A cryopump's first displacer is a phenolic tube packed with bronze gauze. Its lower end needs a plug that holds the gauze in and splits the cold helium: part goes out sideways, the rest down into a second displacer.

Heights are from the displacer's lower face, which the plug must not pass.

- Displacer: 30 mm bore. Six 2.5 mm side holes, 60° apart, at 13 mm.
- Gauze: rests on the plug at 18 mm and needs gas over most of its face.
- Second displacer: its tang, 13.8 mm in diameter, enters 12 mm from below, with a 7 mm gas bore. It must stay free to align itself.
- A 4 mm cross pin at 6.5 mm runs through displacer, plug and tang. The displacer holds it.

The pressure drop of 0.5 bar through the gauze pushes the plug down with up to 35 N, 2.4 times a second, near 77 K. The plug stays in for life. 300 a year.

The displacer is phenolic, so the plug is too: both shrink alike on cooling and the glued joint stays unstrained. It is turned from 32 mm rod to 29.9 mm and is 18 mm long. The 35 N is small for a bonded surface of this size.

Gas from the gauze gathers in a 26 mm recess, 1.5 mm deep. The rim left round it, about 2 mm wide, carries the discs.

From the recess six 2.5 mm holes lead down into a groove round the outside, 3 mm wide and centred at 13 mm. The groove meets the displacer's side holes at any angle, so only the cross hole has to be lined up before the glue sets. The rest of the gas goes down a central 7 mm hole, as wide as the tang's bore.

The tang's socket is 14 mm wide and 12.5 mm deep, which leaves play all round and 0.5 mm at the end. The cross hole is 4.1 mm, so the pin passes freely and is held by the displacer alone.

The part in build123d (millimetres):

```python
"""First plug."""

from math import cos, radians, sin
from build123d import *

BED_1_D = 30
PLUG_1_L = 18
TANG_D = 14
TANG_L = 12
TANG_BORE = 7
LINK_PIN = 4
LINK_PIN_AT = 6.5
PLUG_1_HOLE = 2.5
OUTLET_1_AT = 13


def polar(r, angle):
    return r * cos(radians(angle)), r * sin(radians(angle))


def circle_of(pcd, count, start=0):
    return [polar(pcd / 2, start + 360 * k / count) for k in range(count)]


CENTRE = [(0, 0)]
PLUG_1_HOLES = circle_of(21, 6, 30)


def steps(z, *rows):
    """Corners (diameter, z) of a turned outline that starts at z. A row: diameter, z of its end, chamfer at its start, at its end."""
    corners = []
    for d, end, *chamfers in rows:
        first, last = chamfers or (0, 0)
        corners += [(d - 2 * first, z)] * bool(first) + [(d, z + abs(first)), (d, end - abs(last))] + [(d - 2 * last, end)] * bool(last)
        z = end
    return corners


PLUG_1 = {"outside": steps(0, (BED_1_D - 0.1, PLUG_1_L)), "inside": steps(0, (TANG_D, TANG_L + 0.5), (TANG_BORE, PLUG_1_L - 1.5), (BED_1_D - 4, PLUG_1_L)),
          "grooves": [(TANG_D + 4, OUTLET_1_AT, 3)]}
DOWN = (Align.CENTER, Align.CENTER, Align.MAX)


def turned(outside, inside, grooves=(), recesses=()):
    with BuildPart() as piece:
        with BuildSketch(Plane.XZ):
            Polygon(*[(d / 2, z) for d, z in outside + inside[::-1]], align=None)
            for cuts, side in ((grooves, Align.MIN), (recesses, Align.MAX)):
                for d, z, width in cuts:
                    with Locations((d / 2, z)):
                        Rectangle(d / 2, width, align=(side, Align.CENTER), mode=Mode.SUBTRACT)
        revolve(axis=Axis.Z)
    return piece.part


def holes(plane, places, d, depth):
    """Holes into the piece in hand, from a plane that looks out of it."""
    with Locations(*[plane.location * Pos(*place) for place in places]):
        Cylinder(d / 2, depth, align=DOWN, mode=Mode.SUBTRACT)


def level(z):
    return Plane.XY.offset(z)


def side(x, z):
    return Plane((x, 0, z), z_dir=(x, 0, 0))


with BuildPart() as plug:
    add(turned(**PLUG_1))
    holes(level(PLUG_1_L), PLUG_1_HOLES, PLUG_1_HOLE, PLUG_1_L - OUTLET_1_AT)
    holes(side(BED_1_D / 2, LINK_PIN_AT), CENTRE, LINK_PIN + 0.1, BED_1_D)

result = plug.part
```
